- Finger grip for the screw that locks a stool's folding legs.
- It turns a bought M8 × 25 screw with a square head, 8 mm across and 8 mm high. Datum: the underside of that head, z outward along the screw.
- When tight, the end of a 16 mm boss stands at z = −9.6. Leave at least 2 mm to it, as the screw goes deeper with wear.
- Room outward: up to z = 30, within the stool's carrying bag.
- Torque: 3 N m by hand, at times 5 N m, both ways. The handle must never come off its screw.
- Handled with sweaty fingers, in view, knocked about in vans.
- 20,000 a year.

Casting the handle in zinc round the screw's head joins the two for good: the square carries the torque, and metal above and below it carries any pull. A pressed or glued grip would depend on its fit.

The hub is 15 mm across and 20 mm long, from z = −7 to 13. That leaves 2.6 mm to the boss, 5 mm of zinc over the head and about 1.8 mm outside the square's corners.

Two straight wings span 42 mm. With fingers some 15 mm from the axis, 3 N m takes about 100 N on each side. The wings are 5 mm thick and 11 mm deep, with fully rounded edges, so that this doesn't hurt.

The die parts in the plane of the wings, and the hub has draft both ways from there. Chrome matches the other bright parts and stands up to sweat.

The part in FreeCAD (millimetres):

```python
"""T handle. Here z = 0 is the hub's inner end; the brief's datum, the underside of the screw's head, lies at z = 7."""

import math

import FreeCAD as App
import Part
from FreeCAD import Vector

DRAFT = 1.2
HANDLE_D, WING_T, WING_TIP_R = 15, 5, 5.5
T_HANDLE = (20, 42, 12)  # the hub's length, the wings' span, and their height
LOCK_SCREW, LOCK_HEAD, LOCK_CAST_IN = (8, 25), 8, 7  # DIN 479 M8


def lean(depth, draft=DRAFT):
    return abs(depth) * math.tan(math.radians(draft))


def handle_blank(length, span, root):
    """A hub along z, with two rounded wings along x."""
    x, y = span / 2 - WING_TIP_R, -WING_T / 2
    top, bottom = root + WING_TIP_R, root - WING_TIP_R
    outline = Part.Wire([
        Part.LineSegment(Vector(-x, y, bottom), Vector(x, y, bottom)).toShape(),
        Part.Arc(Vector(x, y, bottom), Vector(span / 2, y, root), Vector(x, y, top)).toShape(),
        Part.LineSegment(Vector(x, y, top), Vector(-x, y, top)).toShape(),
        Part.Arc(Vector(-x, y, top), Vector(-span / 2, y, root), Vector(-x, y, bottom)).toShape(),
    ])
    wings = Part.Face(outline).extrude(Vector(0, WING_T, 0))
    wings = wings.makeFillet(WING_T / 2 - 0.1, [e for e in wings.Edges if e.BoundBox.YLength < 0.1])

    r, ease = HANDLE_D / 2, lean(HANDLE_D / 2)
    points = [(0, -ease / 2), (r, ease / 2), (r, root), (r - 0.5, length - ease), (0, length)]
    profile = Part.makePolygon([Vector(px, 0, pz) for px, pz in points + points[:1]])
    hub = Part.Face(profile).revolve(Vector(0, 0, 0), Vector(0, 0, 1), 360)
    circles = [e for e in hub.Edges if not e.Degenerated and isinstance(e.Curve, Part.Circle)]
    rim = max(circles, key=lambda e: e.Curve.Center.z)
    hub = hub.makeFillet(1.5, [rim])
    return wings.fuse(hub)


def make_lock_screw():
    d, length = LOCK_SCREW
    head = Part.makeBox(LOCK_HEAD, LOCK_HEAD, LOCK_HEAD, Vector(-LOCK_HEAD / 2, -LOCK_HEAD / 2, 0))
    shank = Part.makeCylinder(d / 2, length, Vector(0, 0, -length))
    return head.fuse(shank)


result = handle_blank(*T_HANDLE).cut(make_lock_screw().translated(Vector(0, 0, LOCK_CAST_IN)))
Part.show(result)
```
